Design the finger lever of a surgical punch. It turns in the head of a fixed handle and pulls a link. Origin on the pivot, x forward along the shaft, y up, in mm, jaws shut.

- Head: a slot 2.0 wide, open below, its roof on a 12.5 radius about (1.8, −10.5). Under the head is an arc of radius 7 about the pivot, ending in a stop face along the ray at −134°.
- Pivot pin: 1.95 diameter.
- Link: 0.8 thick, eye radius 1.2, centred at (0, −3.8) on a 0.78 pin and rising forward at 21°. It pulls about 430 N in each bite and up to 950 N.
- Travel: 21° open, where the lever itself must stop against the slot's roof, and 6° past shut.
- Finger: 20 × 16, centred near (−8, −55), 50 N.
- Blood, saline, steam at 134 °C.
- 2,000 a year.

The lever has to be slim at the finger, thin in the slot and full width below the head. It is drop forged in 420 stainless, and the joint is then milled.

The tongue is 1.9 mm thick, leaving 0.05 mm a side in the slot. It is ground after hardening, and a shallow relief at the shoulders gives the wheel its run-out. A horn on top carries a land of 12.5 mm radius, which meets the slot's roof squarely at 21°. Below, the shoulders follow a 7.1 mm arc, and their rear face stands 6° short of the stop.

A 14 mm disc cuts a 0.9 mm slit for the link. That leaves 0.5 mm of tongue on each side, so the link's pin is held at both ends. At 950 N these thin walls reach about their yield in bearing, and the hole needs inspection after such an overload.

The finger opening is 23.6 × 20.6 mm.

CAD program (CadQuery, mm):

```python
"""Moving handle."""

from math import acos, asin, atan2, cos, degrees, radians, sin, sqrt, tan
import cadquery as cq

NOSE_D = 5
DRAFT = 5  # on the edges of the forged shanks
LEVER_ANGLE, LEVER_ROOT = 72.5, (-6.1, -6.5)
LEVER_ROWS = [
    (-8, 0, 90, 9.5, 4.8, 0.4, 0.4),
    (0, 0, 90, 7, 4.7, 0.4, 0.4),
    (8, 0, 90, 5, 4.5, 0.4, 0.4),
    (16, 0, 90, 3.7, 4.2, 0.4, 0.5),
    (24, 0, 90, 2.7, 4, 0.4, 0.8),
    (32, 0, 90, 2.4, 3.8, 0.4, 1.2),
    (39, 0, 90, 2.2, 3.5, 0.7, 1),
    (46, 0.4, 90, 1.6, 2.4, 0.7, 0.7)]
RING_L = 28
FINGER_W = 25
FINGER_AT = 46.5
RING_W, RING_T, RING_INSET, CROTCH_R, WEB_L = 2.2, 3.6, 0.1, 5, 21
LOBE_R, LOBE_END, STOP_ANGLE, NOTCH_REACH, SEAM = 7, -60, -134, 14, 0.1
SWING, OVERTRAVEL = 21, 6  # degrees to open the jaw, and left for the rod's stretch when it is shut
NOTCH_R = 0.8
SLOT_R = 12.5
SLOT_AT = cq.Vector(1.8, -10.5)
SLIT_W, SLIT_R, SLIT_AT = 0.9, 7, cq.Vector(4.1, -7.3)  # sawn into the moving handle for the link
TONGUE_T, BOSS_R, HORN_R, HORN_ANGLE, HORN_TRIM = 1.9, 1.7, 1, 80, 0.2
TONGUE_FEET = (-6, -7), (3, -7)
RELIEF_W, RELIEF = 1.5, 0.1  # run-out for grinding the tongue
PIVOT_D = 2
COUPLING = cq.Vector(0, -3.8)
SHEAR_D = 0.8


def polar(radius, angle):
    return cq.Vector(radius * cos(radians(angle)), radius * sin(radians(angle)))


def shank_section(width, thick, *radii):
    lean = thick / 2 * tan(radians(DRAFT))
    return (
        cq.Sketch()
        .polygon([(0, 0), (lean, -thick / 2), (width - lean, -thick / 2),
                  (width, 0), (width - lean, thick / 2), (lean, thick / 2), (0, 0)])
        .vertices(">>X[1]").fillet(radii[0]).reset()
        .vertices(">>X[-2]").fillet(radii[1]).reset()
    )


def station(x, y, angle):
    return cq.Location((x, y, 0), (0, 0, 1), angle) * cq.Location(cq.Plane.XZ())


def ring(at, width):
    """An oval ring of oval section, with the web that blends it into its shank."""
    a, b = RING_L / 2, width / 2

    # the crotch arc touches the top of the web and the oval; halve the range of its place on the oval
    low, high = 180, 270
    for _ in range(50):
        turn = (low + high) / 2
        touch = cq.Vector(a * cos(radians(turn)), b + b * sin(radians(turn)))
        normal = degrees(atan2(a * sin(radians(turn)), b * cos(radians(turn))))
        crotch = touch + polar(CROTCH_R, normal)
        if crotch.y > RING_W + CROTCH_R:
            low = turn
        else:
            high = turn

    bow = (
        cq.Workplane("XY", origin=(at, RING_INSET, -RING_W / 2))
        .moveTo(0, 0)
        .ellipseArc(a, b, -90, turn)
        .threePointArc(crotch + polar(CROTCH_R, (normal + 90) / 2), (crotch.x, RING_W))
        .lineTo(-WEB_L, RING_W)
        .lineTo(-WEB_L, 0)
        .close()
        .moveTo(0, b).ellipse(a - RING_W, b - RING_W)
        .extrude(RING_W)
        .faces("|Z").edges().fillet(0.48 * RING_W)
    )
    stretch = cq.Matrix([[1, 0, 0, 0], [0, 1, 0, 0], [0, 0, RING_T / RING_W, 0]])
    return cq.Workplane(obj=bow.val().transformGeometry(stretch))


def shoulders():
    """The room of the shoulders under the head: an arc about the pivot, and the face that ends the overtravel."""
    radius = LOBE_R + SEAM
    stop, end = STOP_ANGLE + OVERTRAVEL, LOBE_END + OVERTRAVEL
    corner = stop + degrees(asin(NOTCH_R / (radius + NOTCH_R)))
    start = polar(radius, end)
    far_stop, far_end = polar(2 * NOTCH_REACH, stop), polar(2 * NOTCH_REACH, end)
    return (
        cq.Workplane("XY", origin=(0, 0, -NOSE_D))
        .moveTo(start.x, start.y)
        .threePointArc(polar(radius, (corner + end) / 2), polar(radius, corner))
        .tangentArcPoint(polar(sqrt((radius + NOTCH_R) ** 2 - NOTCH_R ** 2), stop), relative=False)
        .lineTo(far_stop.x, far_stop.y)
        .lineTo(far_end.x, far_end.y)
        .close()
    )


def tongue():
    """The land on its horn meets the roof of the slot when the jaw is wide open."""
    turned = cq.Location((0, 0, 0), (0, 0, 1), -SWING) * cq.Location(SLOT_AT)
    roof = cq.Vector(turned.toTuple()[0])
    horn = roof + polar(SLOT_R - HORN_R + HORN_TRIM, HORN_ANGLE - SWING)

    # straight sides tangent to the circles, counter-clockwise
    circles = [(cq.Vector(*foot), HORN_R) for foot in TONGUE_FEET]
    circles += [(horn, HORN_R), (cq.Vector(0, 0), BOSS_R)]
    sides = []
    for (c1, r1), (c2, r2) in zip(circles, circles[1:] + circles[:1]):
        way = c2 - c1
        out = polar(1, degrees(atan2(way.y, way.x) - acos((r1 - r2) / way.Length)))
        sides.append((c1 + out * r1, c2 + out * r2))

    first = sides[0][0]
    side = cq.Workplane("XY", origin=(0, 0, -NOSE_D)).moveTo(first.x, first.y)
    for (_, end), (following, _) in zip(sides, sides[1:] + sides[:1]):
        side = side.lineTo(end.x, end.y).tangentArcPoint(following, relative=False)
    return (
        side.close().extrude(2 * NOSE_D)
        .intersect(cq.Workplane().cylinder(2 * NOSE_D, SLOT_R).translate(roof))
    )


def moving_forging():
    shank = [
        shank_section(*row[3:]).faces().val().outerWire().moved(station(*row[:3]))
        for row in LEVER_ROWS
    ]
    top = LEVER_ROWS[0]
    width, thick = top[3:5]
    half = shank_section(*top[3:]).rect(width, 2 * thick, mode="s")
    head = (
        cq.Workplane(cq.Plane(station(*top[:3])))
        .placeSketch(half)
        .revolve(180, (width / 2, 0, 0), (width / 2, 1, 0))
    )
    return (
        cq.Workplane(obj=cq.Solid.makeLoft(shank))
        .union(head)
        .union(ring(FINGER_AT, FINGER_W))
        .rotate((0, 0, 0), (0, 0, 1), LEVER_ANGLE + 180)
        .translate((*LEVER_ROOT, 0))
    )


joint = (
    cq.Workplane("XY", origin=(0, 0, -NOSE_D))
    .circle(NOTCH_REACH).extrude(2 * NOSE_D)
    .cut(shoulders().extrude(2 * NOSE_D))
)
relief = shoulders().offset2D(RELIEF_W).extrude(2 * NOSE_D).intersect(joint)

handle = moving_forging().cut(joint.cut(tongue()))
for side in (1, -1):
    for room, z in (joint, TONGUE_T / 2), (relief, TONGUE_T / 2 - RELIEF):
        handle = handle.cut(room.translate((0, 0, side * (NOSE_D + z))))
handle = (
    handle
    .cut(cq.Workplane().cylinder(SLIT_W, SLIT_R).translate(SLIT_AT))
    .cut(cq.Workplane().cylinder(2 * TONGUE_T, PIVOT_D / 2))
    .cut(cq.Workplane().cylinder(2 * TONGUE_T, SHEAR_D / 2).translate(COUPLING))
)

result = handle
```
